- Soft end for each of the four legs of a 50 kg spraying drone; 8,000 a year.
- Datum: centre of the leg's end face, z up.
- The leg's end is a plastic peg, 24 mm (x) by 30 mm (y). The edges of its end face are rounded, by 5 mm at both ends in y and by 3 mm on the outboard side, which leaves a flat of 21 × 20 mm.
- A landing rail crosses the leg along y. Its underside is at z = 16, and the foot must stay below it.
- A hard landing presses with 243 N upward and 121 N sideways.
- It stands on stubble, stones and wet concrete, in sun and pesticide residue, and must not drop off in flight.

The foot must cushion, grip and stay on. EPDM stands sun, water and the usual residues, and this simple cup is compression moulded, with the core plate forming its socket.

The socket is 23.6 × 29.6 mm, so the rubber grips the peg with 0.2 mm of squeeze on each side, and glue secures it. The cup rises 14 mm round the peg, 2 mm short of the rail, which gives the sideways push a wall to bear on.

Below the peg lies a 4 mm sole. The landing load on the flat of the peg's end is 243 / (21 × 20) = 0.58 MPa, low for rubber. The outside is 36 × 44 mm at the ground and narrows upward by 2° to leave the mould. The sole's edge is rounded to 2 mm and the rim chamfered by 2.5.

CAD program (FreeCAD, mm):

```python
"""Foot. Origin in the middle of the sole's underside, 4 mm below the leg's end face; z up."""

import math
import FreeCAD as App
import Part
from FreeCAD import Vector

PEG_X, PEG_Y = 24, 30
FOOT_SIZE, FOOT_SOLE = (36, 44, 18), 4


def tan(angle):
    return math.tan(math.radians(angle))


def outline(x, y, z, radius):
    """A centred rectangular wire at height z, with its corners rounded by one radius."""
    cx, cy = x / 2 - radius, y / 2 - radius
    corners = []
    for px, py, start in ((-cx, -cy, 180), (cx, -cy, 270), (cx, cy, 0), (-cx, cy, 90)):
        angles = [math.radians(start + turn) for turn in (0, 45, 90)]
        corners.append([Vector(px + radius * math.cos(a), py + radius * math.sin(a), z) for a in angles])
    edges = []
    for here, ahead in zip(corners, corners[1:] + corners[:1]):
        edges.append(Part.Arc(*here).toShape())
        edges.append(Part.LineSegment(here[-1], ahead[0]).toShape())
    return Part.Wire(edges)


def prism(x, y, start, end, draft=0, radius=0):
    """The rounded rectangle from start to end along z, narrowing that way by the draft."""
    base = outline(x, y, start, radius)
    if not draft:
        return Part.Face(base).extrude(Vector(0, 0, end - start))
    by = (end - start) * tan(draft)
    return Part.makeLoft([base, outline(x - 2 * by, y - 2 * by, end, radius - by)], True, True)


x, y, h = FOOT_SIZE
foot = prism(x, y, 0, h, 2, 6)
foot = foot.makeChamfer(2.5, [e for e in foot.Edges if e.CenterOfMass.z > h - 0.001])
foot = foot.makeFillet(2, [e for e in foot.Edges if e.CenterOfMass.z < 0.001])
foot = foot.cut(prism(PEG_X - 2 * 0.2, PEG_Y - 2 * 0.2, FOOT_SOLE, h + 1, radius=1))

result = foot
Part.show(result)
```
